Under each side brush drive of a robot vacuum cleaner, a vertical plastic shaft leaves the gear case 14 mm above the floor. We need something there that keeps grit out of the bronze bush.

The shaft measures 5.7 mm at that height and turns at 150 rpm. The drive has only 0.03 N m for its brush, so drag counts. Directly below the bush is a round seat, 9.96 mm in diameter at the top, tapering by 0.03 mm, and 1.0 mm deep. Its floor has a 7 mm hole for the shaft. The bush, 6 mm inside and 10 mm outside, is pressed in afterwards and closes the seat. Two per robot, 100,000 a year.

Drag decides the kind of seal. A rubber lip must press on the shaft to work; felt stops grit by merely touching it. It is also cut from sheet on a simple steel-rule die, with no mould to pay for.

The ring is 1 mm thick and fills the seat's depth, so the bush holds it without glue. Its outside is 9.9 mm, which drops into the tapered seat by hand. The bore is 5 mm, 0.7 mm under the shaft, because the shaft doesn't always run centred: it has 0.3 mm of play in the bush, and the brush can push it 0.15 mm aside. With a bore of 5.6 mm, a gap of 0.1 mm would then open on the other side and let grit in. With 5.3 mm the felt would still touch there, but by only 0.05 mm, and a hole die-cut in felt can vary by more than that. With 5 mm it touches by 0.2 mm. Even if it presses on the shaft with 2 N in all, at a friction of 0.3 that costs 0.0017 N m, 6% of what the drive has.

The ring is 2.45 mm wide. Its outer part rests on the ledge round the 7 mm hole, and its inner part bridges the gap to the shaft. It keeps out dust and hair ends, not water.

CAD program (CadQuery, mm):

```python
"""Dust seal."""

import cadquery as cq

FELT_BORE, FELT_T = 5, 1  # the felt still wipes the 5.7 mm shaft all round when its play lets it move aside

thickness = FELT_T

result = cq.Workplane("XY").circle(9.9 / 2).circle(FELT_BORE / 2).extrude(thickness)
```
